The foot of a small ball head stands on a flat plate and stays still while the housing turns above it. A 1/4-20 screw comes up on the axis and reaches 10 mm above the plate. On the foot's top face sits a fixed pan cone, 6.9 mm thick, with a 10 mm bore and three M3 threads on a 16 mm circle; a part slides across the cone's top, so nothing may stand above it. Around the cone lies a glide washer, 33.6 mm outside. The housing is 36 mm across and runs 0.4 mm above the face, with a reference dot for reading the heading to within 10 degrees.

The foot passes 4.2 N m of pan torque and a 10 N side load acting 116 mm above the plate. Its top face should be no more than 6 mm above the plate. We need 1,500 a year, for outdoor use.

A 5.1 mm flange alone would give the centre screw only four turns. A spigot 6.5 mm tall carries the thread on to 11.6 mm, so the screw's full 10 mm engages with room beyond its tip. The same spigot, 9.94 mm across, centres the pan cone with 0.06 mm of play and ends 0.4 mm below its top.

Three M3 countersunk screws enter from below. Their 6.9 mm countersinks put the heads 0.09 mm under the face, so the base still sits flat on the plate.

The base is turned from 6061-T6, spigot first, and black anodised. It matches the housing at 36 mm. Its rim carries 72 ticks, one every 5 degrees, cut 0.15 mm deep after anodising so that bright metal shows through the black.

CAD program (FreeCAD, mm):

```python
"""Pan base."""

import math

import FreeCAD as App
import Part
from FreeCAD import Vector

UNC_D = 6.35
EDGE = 0.3
BASE_D = 36
BASE_H = 5.1
TICKS, TICK_L = 72, 1.5
TICK_CUTTER, TICK_DEPTH = 1, 0.15
SPIGOT_D, SPIGOT_H, SPIGOT_PLAY = 10, 6.5, 0.06
BOLTS, BOLT_CIRCLE, BOLT_CLEAR_D, BOLT_SINK_D = 3, 16, 3.4, 6.9


def polar(radius, count, z):
    points = []
    for i in range(count):
        a = 2 * math.pi * i / count
        points.append(Vector(radius * math.cos(a), radius * math.sin(a), z))
    return points


r, spigot, top = BASE_D / 2, (SPIGOT_D - SPIGOT_PLAY) / 2, BASE_H + SPIGOT_H
profile = [(UNC_D / 2, 0), (r - EDGE, 0), (r, EDGE), (r, BASE_H), (spigot, BASE_H),  # socket, 1/4-20 UNC
           (spigot, top - EDGE), (spigot - EDGE, top), (UNC_D / 2, top), (UNC_D / 2, 0)]
wire = Part.makePolygon([Vector(x, 0, z) for x, z in profile])
base = Part.Face(wire).revolve(Vector(0, 0, 0), Vector(0, 0, 1), 360)

for p in polar(BOLT_CIRCLE / 2, BOLTS, 0):
    base = base.cut(Part.makeCylinder(BOLT_CLEAR_D / 2, BASE_H, p))
    base = base.cut(Part.makeCone(BOLT_SINK_D / 2, 0, BOLT_SINK_D / 2, p))  # 90 degree countersink

ticks = [
    Part.makeCylinder(TICK_CUTTER / 2, TICK_L, p)
    for p in polar(r - TICK_DEPTH + TICK_CUTTER / 2, TICKS, BASE_H - TICK_L)
]

result = base.cut(Part.makeCompound(ticks))
Part.show(result)
```
